Along each straight side of an oval pool, something must locate the foot of the wall and use the water's weight to hold the side frame down.

Measure inward from the wall's outer face, and lengthwise from the middle of the side. Two ground beams cross at 391.7 mm either way, each with M6 threads at 21.5, 241.5 and 461.5 mm inward. Each beam must be held down with 4.8 kN, acting about 240 mm inward. Water presses with 12.4 kPa at the floor.

The curves begin at 1,175 mm either way, where curved rails take over. There the end uprights' foot plates each send up a hook, 2 mm thick and 46 mm long, centred 12.5 mm inward and 1,138 mm from the middle. Each hook pushes outward with 2.0 kN. Sand covers the floor to 50 mm. Permanently damp. 12,000 a year.

The hold-down sets the width. A leg 490 mm wide gives each beam 12.4 x 0.49 x 1.17 = 7.1 kN of water, against the 4.8 asked. Between and beyond the beams that load has to travel lengthwise, with 780 mm overhanging at each end. Flat 1.2 mm sheet would curl up, so two ribs 20 mm high run the full length. I estimate 96 MPa when each beam draws the 4.8 kN asked, to be tested. The sand still covers the ribs by about 30 mm.

The six screw holes lie in the flats beside the ribs. A 15 mm lip on the outer edge, 2.3 mm clear of the wall, keeps the wall's foot from sliding out. Near each end a 48 x 5 mm slot takes the upright's hook with room to drop in. The length is 2,346 mm, 2 mm short of the curve at each end.

It is galvanised steel, punched, roll-formed and cut.

CAD program (OpenSCAD, mm):

```openscad
// Base angle.
//
// x runs lengthwise from one end, 1,173 mm from the middle of the side. y = 0 is the lip's outer face,
// 3.5 mm outside the wall's outer face, and inward is -y. z runs up from the underside.

$fn = 96;

STRAIGHT = 2350;
BAY = STRAIGHT / 3;
BACK = 3.5;  // from the wall to the backs of uprights and posts
M6_CLEAR = 6.6;
FOOT_PLATE_HALF = [[78, 64], [78, -7]];
FOOT_HOOK = [14, 60];
HOOK_OUT = 4.5;
ANGLE_T = 1.2;
ANGLE_L = STRAIGHT - 4;
ANGLE_W = 490;
ANGLE_H = 15;
RIB_H = 20;
RIB_PITCH = 220;
RIB = [[-70, 0], [-50, RIB_H], [50, RIB_H], [70, 0]];
RIBS_Y = [-135 - RIB_PITCH, -135];
ANGLE_SECTION = [
    [-ANGLE_W, 0],
    for (at = RIBS_Y, p = RIB) [at + p[0], p[1]],
    [0, 0],
    [0, ANGLE_H]
];
ANGLE_SCREWS_Y = [for (n = [0:2]) RIBS_Y[0] + (n - 0.5) * RIB_PITCH];
SLOT_L = FOOT_HOOK[1] - FOOT_HOOK[0] + 2;
SLOT_W = 5;
SLOT_Y = FOOT_PLATE_HALF[1][1] - HOOK_OUT - BACK - 0.5;

// The upper side of the sheet, with the mitre of the ribs' 45 degree bends
MITRE = ANGLE_T * tan(22.5);
UPPER_SIDE = [
    [-ANGLE_W, ANGLE_T],
    for (at = RIBS_Y, p = RIB) [at + p[0] + sign(p[0]) * MITRE, p[1] + ANGLE_T],
    [-ANGLE_T, ANGLE_T],
    [-ANGLE_T, ANGLE_H]
];

SCREWS = [for (y = ANGLE_SCREWS_Y, way = [-1, 1]) [(ANGLE_L + way * BAY) / 2, y]];
SLOTS_X = [for (way = [-1, 1]) (ANGLE_L + way * (STRAIGHT - FOOT_HOOK[0] - FOOT_HOOK[1])) / 2];

// Whether a corner is a bend at one of these heights, without the sheet's free edge
function bends(p, heights) =
    p[0] > -ANGLE_W + 1 && len([for (z = heights) if (abs(p[1] - z) < 0.01) z]) > 0;

// Inside, then outside of the bends
function bend_radius(p) =
    bends(p, [ANGLE_T, RIB_H]) ? ANGLE_T :
    bends(p, [0, RIB_H + ANGLE_T]) ? 2 * ANGLE_T :
    0;

// The corner p between its neighbours a and b, as an arc of radius r
function corner(a, p, b, r) =
    r == 0 ? [p] :
    let (
        u = (a - p) / norm(a - p),
        v = (b - p) / norm(b - p),
        half = acos(u * v) / 2,
        centre = p + (u + v) / norm(u + v) * r / sin(half),
        from = p + u * r / tan(half) - centre,
        start = atan2(from[1], from[0]),
        sweep = sign(cross(v, u)) * (180 - 2 * half),
        steps = round($fn * abs(sweep) / 360)
    )
    [for (i = [0:steps]) centre + r * [cos(start + sweep * i / steps), sin(start + sweep * i / steps)]];

module section() {
    outline = [
        each ANGLE_SECTION,
        for (i = [len(UPPER_SIDE) - 1:-1:0]) UPPER_SIDE[i]
    ];
    n = len(outline);
    polygon([
        for (i = [0:n - 1])
            each corner(outline[(i + n - 1) % n], outline[i], outline[(i + 1) % n], bend_radius(outline[i]))
    ]);
}

module angle() {
    rotate([90, 0, 90])
        linear_extrude(ANGLE_L)
            section();
}

module screw_holes() {
    for (p = SCREWS)
        translate([p[0], p[1], -ANGLE_T])
            cylinder(d = M6_CLEAR, h = 4 * ANGLE_T);
}

module slots() {
    for (x = SLOTS_X)
        translate([x, SLOT_Y, 0])
            cube([SLOT_L, SLOT_W, 4 * ANGLE_T], center = true);
}

difference() {
    angle();
    screw_holes();
    slots();
}
```
